This box holds four AA cells (up to 14.5 x 50.5 mm), two by two, in the belly of a toy robot; 50,000 a year. It opens downward. Measure from its rim plane, its centre line and the axis of the door's M2.5 screw. The door has a 24 mm wide tongue at its front end, 62.3 mm ahead of the screw, and a 7.6 mm boss round the screw, which rise 1.55 and 1.5 mm above the rim; the screw's knurled insert nut (3.5 x 3 mm) sits 5 to 8 mm above the rim. Contacts are 0.8 mm plates with 0.6 mm pips: three links, 11.4 x 25.9 mm, each with a sprung catch 2 mm across, and two 11.4 mm squares with barbed tags. The torso offers a boss for a 2.2 mm screw 16 mm to the left, 15 mm ahead and 35 mm up. Free room is 18 mm to each side, 66 mm ahead, 5 mm behind and 34 mm up, higher at that boss. A reversed cell must make no contact. An 8 mm ribbon pulls the cells out.

The box has to hold the cells, their contacts and the door's nut in one piece, so I mould it in ABS with 1.5 mm walls and draw it from the rim.

Inside it is 29.4 mm wide and 56 mm long. A 50.5 mm cell, two plates and a pip leave 56 - 50.5 - 1.6 - 0.6 = 3.3 mm for the spring. Frames in front of the plates stand 0.55 mm beyond the pips. A cell's nub reaches through; the flat end of a reversed cell stops on the frame.

Links snap into windows in the end walls, and tags pass through slots in the roof. The nut goes in hot from above, into an 8 mm boss behind the cells; tightening the screw draws it onto the floor of its seat, and its knurl has to hold it against the screwdriver's push. In a bore of 3.5 mm, as wide as the nut, the knurl would find no plastic to melt into, so I bore the seat 3.2 mm: the knurl sinks 0.15 mm into the wall all round. A slotted lug on the roof takes the torso screw. The rim is notched for the door's tongue and boss and for the ribbon.

The part in FreeCAD (millimetres):

```python
"""Battery box. Open downward, its rim on z = 0; four AA cells lie along y, two by two.
x points to the left and y backward; the axis of the door's screw is at x = 0, y = 35."""

import FreeCAD as App
import Part
from FreeCAD import Vector
import math

WALL = 1.8
DRAFT = 1  # degrees


def rectangle(x0, x1, y0, y1, z):
    return Part.makePolygon([Vector(x0, y0, z), Vector(x1, y0, z), Vector(x1, y1, z), Vector(x0, y1, z), Vector(x0, y0, z)])


def slab(x0, x1, y0, y1, z, depth, draft):
    """A rectangle drawn out from height z (downward if depth is negative); it shrinks by its draft."""
    d = abs(depth) * math.tan(math.radians(draft))
    near = rectangle(x0, x1, y0, y1, z)
    far = rectangle(x0 + d, x1 - d, y0 + d, y1 - d, z + depth)
    return Part.makeLoft([near, far], True, True)


def block(x0, x1, y0, y1, z0, z1):
    return Part.makeBox(x1 - x0, y1 - y0, z1 - z0, Vector(x0, y0, z0))


SMALL_HOLE = 2.5
AA = (14.3, 50.3)
DOOR_SCREW, DOOR_NUT = (2.5, 1.9, 5, 8), (3.5, 3)  # captive M2.5 screw: thread, neck, length of the neck, length; its knurled insert nut: outside, length


def press_bore(d, mouth, end):
    """The bore for a knurled nut, with a lead-in at its mouth."""
    bore = Part.makeCylinder(d / 2, mouth - 0.5 - end, Vector(0, 0, end))
    return bore.fuse(Part.makeCone(d / 2, d / 2 + 0.15, 0.5, Vector(0, 0, mouth - 0.5)))


BELLY_Z = 53
BAY = (14.7, -26.4, 29.6, 29.2)  # inside the battery box: half width, front, back, height
BOX_WALL, BOX_Z = 1.5, BELLY_Z + WALL + 0.25
DOOR, DOOR_TONGUE = (66.5, 29.6), 24
DOOR_Y = BAY[1] - 0.9  # its hooked end
BOX_SCREW, BOX_LUG_X = (20, 90), (14.4, 16)  # holds the battery box on the torso's boss, by a slotted lug on its roof
PLATE = 0.8
AA_PITCH = AA[0] + 0.2
CATCH_D = 2
CATCH_AT = -0.22
DOOR_BOSS = 3.55
DOOR_SEAT = 2.1
DOOR_SCREW_X = DOOR[0] - 4.2
NUT_Z = DOOR_SEAT + DOOR_SCREW[2]  # the screw leaves the nut before its thread meets the door, which then keeps it
NUT_BOSS = NUT_Z + DOOR_NUT[1] + 0.5  # its top, with the lead-in above the nut
RIBBON_W = 8


def contact_seats(half, floor, depth, ends):
    """The frames that hold contact plates against a bay's end walls, and the pockets in them.
    A pip lies behind its frame, so that the flat end of a reversed cell makes no contact.
    The bay is open toward -z. ends: {y of a wall: [(x, half width, z of the stop) of each plate]}."""
    frames, pockets = [], []
    for wall, plates in ends.items():
        span = lambda a, b: sorted(wall - math.copysign(1, wall) * v for v in (a, b))
        frames.append(slab(-half - 0.7, half + 0.7, *span(-0.7, PLATE + 1.15), floor + 0.1, -depth, 0.6))
        for x, wide, stop in plates:
            pockets.append(slab(x - wide - 0.05, x + wide + 0.05, *span(0, PLATE + 0.05), stop + 0.05, -stop, -0.6))
            pockets.append(slab(x - wide + 1.2, x + wide - 1.2, *span(0.4, 3), stop + 0.05, -stop, -0.6))
    return frames, pockets


def tag_slots(pitch, wall, start, end):
    return [block(x - 1.5, x + 1.5, wall - PLATE - 0.05, wall, start, end) for x in (-pitch / 2, pitch / 2)]


def catch_window(x, wall, z, top):
    """The window for a catch at x, z in the end wall at y = wall; it is open toward the bay's floor."""
    r = CATCH_D / 2 + 0.05
    return slab(x - r - 0.1, x + r + 0.1, *sorted((wall, wall + math.copysign(1.9, wall))), z - r, top - z + r, -0.55)


def nut_boss(at):
    """Measured from the door's outside."""
    height = NUT_BOSS - DOOR_BOSS
    return Part.makeCone(4, 4 - height * math.tan(math.radians(DRAFT)), height, Vector(at[0], at[1], DOOR_BOSS))


def nut_seat(at):
    """The nut is set hot, from above, and the screw draws it onto the floor of its seat. The bore is narrower than the nut, so that its knurl melts into the wall."""
    return [Part.makeCylinder((DOOR_SCREW[0] + 0.3) / 2, NUT_Z - DOOR_BOSS + 1, Vector(at[0], at[1], DOOR_BOSS - 1)),
            press_bore(DOOR_NUT[0] - 0.3, NUT_BOSS, NUT_Z).translated(Vector(at[0], at[1], 0))]


def box_notches():
    """In the rim, for the door's tongue and boss, and for the ribbon."""
    half, front, back, _ = BAY
    return [block(-DOOR_TONGUE / 2 - 0.3, DOOR_TONGUE / 2 + 0.3, front - 3, front + 0.2, 0, 1.9),
            block(-4.3, 4.3, back - 0.2, back + 11, 0, DOOR_BOSS + BELLY_Z - BOX_Z),
            block(-half - 3, -half, -RIBBON_W / 2 - 0.5, RIBBON_W / 2 + 0.5, 0, 0.5)]


def box_windows():
    _, front, back, high = BAY
    catch, top = CATCH_AT * AA_PITCH, high + BOX_WALL + 1
    return [*(catch_window(way * AA_PITCH / 2, front, high / 2 + way * catch, top) for way in (1, -1)),
            catch_window(catch, back, (high - AA_PITCH) / 2, top)]


half, front, back, high = BAY
screw, plate, door = (0, DOOR_Y + DOOR_SCREW_X), 0.4 * AA[0], Vector(0, 0, BELLY_Z - BOX_Z)
upper = [(way * AA_PITCH / 2, plate, (high + AA_PITCH) / 2 + plate) for way in (1, -1)]
frames, pockets = contact_seats(half, high, high - 3, {front: upper, back: [*upper, (0, AA_PITCH / 2 + plate, (high - AA_PITCH) / 2 + plate)]})

y, z = BOX_SCREW[0], BOX_SCREW[1] - BOX_Z
lug = slab(*BOX_LUG_X, y - 4, y + 4, high + 0.5, z + 2 - high, 0.55)
lug = lug.cut(Part.makeCylinder(SMALL_HOLE / 2, 10, Vector(10, y, z), Vector(1, 0, 0)))
lug = lug.cut(block(10, 20, y - SMALL_HOLE / 2, y + SMALL_HOLE / 2, z, z + 4))

box = slab(-half - BOX_WALL, half + BOX_WALL, front - BOX_WALL, back + BOX_WALL, high + BOX_WALL, -high - BOX_WALL, -0.6)
box = box.cut(slab(-half, half, front, back, high, -high, -0.6))
rib = slab(-3.6, 3.6, back + 0.8, screw[1], DOOR_BOSS, NUT_Z + 1 - DOOR_BOSS, DRAFT)
box = box.multiFuse([*frames, lug, nut_boss(screw).translated(door), rib.translated(door)]).removeSplitter()
box = box.cut([*pockets, *tag_slots(AA_PITCH, back, high - 2, high + 3), *box_notches(), *box_windows(),
               *(cut.translated(door) for cut in nut_seat(screw))])

result = box.removeSplitter()
Part.show(result)
```
